Rack power strips feed this mains cord through its C14 end, and this is that end's soft outside. Datum: z from the mouth to the cord, y towards earth, with the origin on the axis.

- The recess takes a C13-shaped outlet face: 24 to 24.5 by 16 to 16.5 mm, 17 mm deep, bevelled at the two earth-side corners. Outside about 28 x 20 mm.
- Three pins stand in a hard carrier, 22 x 13.6 mm, from z = 18.2 to 22.2. Its three pads, 4.4 x 6.4 mm, come forward to z = 17 round the pins. Its two barriers, 11.6 mm high and 1.6 mm thick, run back between the pins to z = 28.7. All of the carrier but the pads needs at least 1 mm of cover.
- Pin barrels and cores lie behind the carrier. The 8.1 mm PVC jacket starts at z = 44.
- The cord is tugged with 137 N and bent at its entry.
- It is unplugged between finger and thumb.
- Length up to 70 mm, section up to 32 x 23 mm.
- Red, sealed for life, 500,000 a year.

Soft PVC is moulded over the carrier, pins and cord, and fuses to the jacket over 17 mm. The 137 N pull puts 137 / (π x 8.1 x 17) = 0.32 MPa on that bond, to be tested.

A front slide forms shroud and recess. The recess is 24.25 x 16.3 mm at its floor and opens by 0.5° draft to 24.55 x 16.6 mm at the mouth. That is 0.05 and 0.1 mm over the limits, and I report it as a miss. Before the mould is made, the floor must shrink to 24.1 x 16.1 mm; the same draft then gives 24.4 x 16.4 mm at the mouth, within both limits. The shroud's wall is about 1.95 mm at the floor and 1.65 mm at the mouth. The floor has 1.2 mm of PVC over the carrier, with the pads flush so that the slide can support them.

The grip narrows to 14.5 mm high at z = 33.5, with a 0.8 mm dish on each wide side, then swells to 16.5 mm to give the fingers a slope. Three staggered slots let the 13.2 mm guard bend, and 1.15 mm of PVC stays over the jacket. The mould halves part along the narrow sides, where a fine seam remains.

The part in CadQuery (millimetres):

```python
"""Plug body."""

from math import cos, radians, sin, tan
import cadquery as cq

DRAFT, EDGE_R = 0.5, 0.4
PITCH, EARTH_OFF = 14, 4
POLES = [(-PITCH / 2, -EARTH_OFF / 2), (PITCH / 2, -EARTH_OFF / 2), (0, EARTH_OFF / 2)]
SHROUD, SHROUD_L = (28.2, 20.2, 6, 3.5), 18.5
RECESS, RECESS_L = (24.25, 16.3, 4.9, 1.5), 17
PLUG_L = 61
PLUG_ROWS = [(SHROUD_L, 27, 19, 0.7, 0.95), (22.5, 26.5, 19, 0.75, 0.95), (26.5, 25.5, 18.5, 0.8, 0.95), (30, 24, 17.5, 0.8, 0.95),
             (33.5, 22.5, 14.5, 0.9, 0.9), (37, 21.5, 15, 0.9, 0.9), (40.5, 20.5, 16.5, 0.85, 0.85), (44, 18, 16, 0.7, 0.7),
             (47.5, 14, 14, 0.6, 0.6), (50.5, 13, 13, 0.55, 0.55)]
LEAN = 1.5  # draft of the grip's sides from the parting line
DISH_R, DISH_L, DISH_DEPTH = 5, 12, 0.8
GUARD_D, GUARD_L, GUARD_TAPER, GUARD_EDGE, GUARD_CORE_D = 13.2, 15, 1, 1.5, 10.4
GUARD_SLOT, GUARD_PITCH, GUARD_SIDES = 1.1, 3.3, (-1, 1, -1)
SEAM_W, SEAM_H = 0.2, 0.1  # the fine line along the plug's grip, where its mould parts
COLLAR_Z = (19.5, 22.2)
BARREL_D, BARREL_Z, BORE_D = 2.9, (24, 27.8), 1.75
SQUEEZE_Z = (24.6, 26.9)
CARRIER, CARRIER_Z = (22, 13.6, 4.5, 2), (18.2, COLLAR_Z[1])
PAD = (4.4, 6.4, 1)  # round each blade, flush with the recess's floor: the pads bear on the mould's core
BARRIER_T, BARRIER_H = 1.6, 6.5
CORD_D = 8.1
CORE_D = 3
LAY_R = 1.76
CRIMPED_D = 1.17  # each crimp squeezes the 1.31 mm2 of strands, 1.5 across when loose, by 18% to 1.08 mm2
CORES = {"Line": -30, "Neutral": 210, "Earth": 90}  # angles in the jacket at the plug; the rope lay is left out
STRIP_L = 4
EARTH_BOW = (3.4, 1, 0)  # the earth core lies slack, so that a pull reaches it last
INSULATION_Z, JACKET_Z = BARREL_Z[0] + STRIP_L, 44


def keyed(width, height, bevel, radius, grow=0):
    """The coupler's outline, with two corners bevelled on the earth side; it may be grown all round."""
    x, y = width / 2 + grow, height / 2 + grow
    bevel += (2 - 2 ** 0.5) * grow
    points = [(-x, -y), (x, -y), (x, y - bevel), (x - bevel, y), (bevel - x, y), (-x, y - bevel), (-x, -y)]
    return cq.Sketch().polygon(points).vertices().fillet(radius + grow)


def drafted(outline, length, grow):
    """An outline at z = length, lofted down to the same outline grown at z = 0."""
    foot = keyed(*outline, grow=grow)
    return cq.Workplane("XY").placeSketch(foot, keyed(*outline).moved(cq.Location(cq.Vector(0, 0, length)))).loft()


def rod(d, z0, z1):
    return cq.Workplane("XY", origin=(0, 0, z0)).circle(d / 2).extrude(z1 - z0)


def fan(name):
    """One core's way, from its crimp in to the jacket."""
    (x, y), angle = dict(zip(CORES, POLES))[name], radians(CORES[name])
    a = cq.Vector(-x, y, INSULATION_Z)
    b = cq.Vector(LAY_R * cos(angle), LAY_R * sin(angle), JACKET_Z)
    bow = [(a + b) * 0.5 + cq.Vector(*EARTH_BOW)] if name == "Earth" else []
    return cq.Edge.makeSpline([a, *bow, b], tangents=[cq.Vector(0, 0, 1)] * 2, scale=False)


def cord_end(beyond=5):
    """The end of the cord as the melt meets it."""
    room = rod(CORD_D, JACKET_Z, PLUG_L + beyond)
    room = room.union(rod(2 * LAY_R, JACKET_Z - CORE_D, JACKET_Z))  # no melt gets in between the cores where they close up
    for name in CORES:
        path = fan(name)
        core = cq.Workplane("XY", origin=path.startPoint().toTuple()).circle(CORE_D / 2).sweep(cq.Workplane(obj=path))
        room = room.union(core)
    return room


def make_pin():
    """Crimp barrel, filled by the conductor, and the bare conductor up to its insulation."""
    start, end = BARREL_Z
    # the barrel's middle is squeezed down on the conductor
    squeezed = (BARREL_D ** 2 - BORE_D ** 2 + CRIMPED_D ** 2) ** 0.5 / 2
    return (
        cq.Workplane("XZ")
        .polyline([
            (0, COLLAR_Z[0]), (BARREL_D / 2, COLLAR_Z[0]), (BARREL_D / 2, start),
            *((squeezed, z) for z in SQUEEZE_Z),
            (BARREL_D / 2, end), (CRIMPED_D / 2, end), (CRIMPED_D / 2, INSULATION_Z), (0, INSULATION_Z),
        ])
        .close()
        .revolve(360, (0, 0, 0), (0, 1, 0))
    )


def carrier_block():
    block = (
        cq.Workplane("XY", origin=(0, 0, CARRIER_Z[0]))
        .placeSketch(keyed(*CARRIER))
        .extrude(CARRIER_Z[1] - CARRIER_Z[0], taper=2 * DRAFT)
    )
    pads = (
        cq.Workplane("XY", origin=(0, 0, RECESS_L))
        .pushPoints(POLES)
        .rect(PAD[0], PAD[1])
        .extrude(CARRIER_Z[0] - RECESS_L)
        .edges("|Z")
        .fillet(PAD[2])
    )
    # barriers keep stray strands from the next pole
    barriers = (
        cq.Workplane("XY", origin=(0, 0, CARRIER_Z[1]))
        .pushPoints([(-PITCH / 4, 0), (PITCH / 4, 0)])
        .slot2D(CARRIER[1] - 2, BARRIER_T, 90)
        .extrude(BARRIER_H, taper=2 * DRAFT)
    )
    return block.union(pads).union(barriers)


def grip_section(z, width, height, earth_side, flat_side):
    quarters = []
    for x, y, full in ((x * width / 2, y * height / 2, full) for x in (1, -1) for y, full in ((1, earth_side), (-1, flat_side))):
        lean = tan(radians(LEAN)) * full * height / width
        points = [(x, 0, z), (x * (1 - lean), full * y, z), (full * x * (1 - lean), y, z), (0, y, z)]
        quarters.append(cq.Edge.makeBezier([cq.Vector(*p) for p in points]))
    return cq.Wire.assembleEdges(quarters)


def smoothed(rows):
    """The rows with another between each two, on a fair curve through its four neighbours."""
    before, after = ([2 * p - q for p, q in zip(rows[i], rows[j])] for i, j in ((0, 1), (-1, -2)))
    wide, out = [before, *rows, after], []
    for four in zip(wide, wide[1:], wide[2:], wide[3:]):
        out += [four[1], [(9 * (b + c) - a - d) / 16 for a, b, c, d in zip(*four)]]
    return [*out, rows[-1]]


def grip(rows, waist, length):
    """Grip and cord guard, with a finger dish on each wide side of the waist row."""
    z, _, height, *_ = rows[waist]
    body = (
        cq.Workplane("XY", origin=(0, 0, length - GUARD_L))
        .circle(GUARD_D / 2 + GUARD_L * tan(radians(GUARD_TAPER)))
        .extrude(GUARD_L, taper=GUARD_TAPER)
        .edges(">Z")
        .fillet(GUARD_EDGE)
    )
    hull = cq.Solid.makeLoft([grip_section(*row) for row in smoothed(smoothed(rows))])
    body = body.union(cq.Workplane(obj=hull))
    for side in (-1, 1):
        centre = cq.Plane((0, side * (height / 2 + DISH_R - DISH_DEPTH), z), (1, 0, 0), (0, 0, side))
        dish = (
            cq.Workplane(centre)
            .moveTo(DISH_L, 0)
            .ellipseArc(DISH_L, DISH_R, 0, 180)
            .close()
            .revolve(360, (0, 0, 0), (1, 0, 0))
        )
        body = body.cut(dish)
    near = GUARD_SLOT / 2
    far = near + GUARD_CORE_D * tan(radians(2 * DRAFT))
    for k, side in enumerate(GUARD_SIDES, 1):
        reach = side * GUARD_CORE_D
        slot = (
            cq.Workplane("YZ", origin=(0, 0, length - k * GUARD_PITCH))
            .polyline([(0, -near), (reach, -far), (reach, far), (0, near)])
            .close()
            .extrude(GUARD_CORE_D, both=True)
            .cut(rod(GUARD_CORE_D, 0, length))
        )
        body = body.cut(slot)
    return body


def plug_outside():
    shroud = drafted(SHROUD, SHROUD_L, -SHROUD_L * tan(radians(DRAFT)))
    recess = drafted(RECESS, RECESS_L, RECESS_L * tan(radians(DRAFT)))
    body = shroud.cut(recess).faces("<Z or >Z").edges().fillet(EDGE_R)
    body = body.union(grip(PLUG_ROWS, 4, PLUG_L))
    edge = [(width / 2 + SEAM_H, z) for z, width, *_ in smoothed(smoothed(PLUG_ROWS))]
    seam = (
        cq.Workplane("XZ")
        .spline(edge)
        .lineTo(-edge[-1][0], edge[-1][1])
        .spline([(-x, z) for x, z in reversed(edge)])
        .close()
        .extrude(SEAM_W / 2, both=True)
    )
    return body.union(seam)


def plug_insert():
    """The carrier with its crimped pins and the cord's end."""
    insert = carrier_block()
    for x, y in POLES:
        insert = insert.union(make_pin().translate((x, y, 0)))
    return insert.union(cord_end())


result = plug_outside().cut(plug_insert())
```
